- Closes the upper end of an open channel in a gripper's housing, to keep dirt and fingers off the linkage.
- The channel is 12.5 mm wide. Each wall has a groove 0.9 mm wide and 0.8 mm deep, open at the housing's top face.
- The grooves' lower ends follow one circle of 14.1 mm diameter, centred in the channel 16.24 mm below the top face.
- The cylinder is screwed down on that top face afterwards and shuts the grooves.
- The channel must stay open from 22 mm below the top face downward, for greasing.
- No working load; grease and workshop air, 5 to 60 °C.
- 1,200 a year.

With no load to carry, a flat piece of 0.76 mm stainless 304 is enough. It is laser-cut and tumbled, and needs no bend, hole or screw: it drops into the grooves from above and the cylinder keeps it there.

The thickness leaves 0.14 mm of play in the 0.9 mm grooves. The width of 13.8 mm leaves 0.15 mm a side; even pushed fully across, the strip still sits 0.5 mm deep in the far groove.

The lower corners follow the grooves' round ends, with a radius of 6.9 mm against 7.05 mm. From the place where both share a centre, the strip therefore sinks 0.34 mm until it rests on the grooves' lower tips. Between the corners the edge is cut straight; at rest it lies 19.84 mm below the top face, so the greasing opening stays free. The upper edge then stops 0.49 mm short of the top face, and still 0.15 mm short with the centres in line, so the strip cannot hold the cylinder off its seat.

CAD program (build123d, mm):

```python
"""Side strip. Flat strip that shuts the channel's upper end; origin in the centre of its grooves' round ends, +Y upward.
HOUSING_H, STRIP_Z and STRIP_ROUND_Z count from the housing's lower edge, 45.5 mm below its top face."""

from math import sqrt
from build123d import *

WIDTH = 62
HOUSING_H = 45.5
CHANNEL = 12.5
STRIP_T = 0.76
STRIP_Z = 26
STRIP_GROOVE_D = 14.1
STRIP_PLAY = 0.15
STRIP_ROUND_Z = STRIP_Z + sqrt(STRIP_GROOVE_D**2 - CHANNEL**2) / 2  # centre of the grooves' round ends

width, above = STRIP_GROOVE_D - 2 * STRIP_PLAY, HOUSING_H - STRIP_PLAY - STRIP_ROUND_Z
with BuildPart() as strip:
    with BuildSketch():
        SlotCenterPoint((0, above), (0, 0), width)
        with Locations((0, above)):
            Rectangle(WIDTH, above + STRIP_ROUND_Z - STRIP_Z, align=(Align.CENTER, Align.MAX), mode=Mode.INTERSECT)
    extrude(amount=STRIP_T)

result = strip.part
```
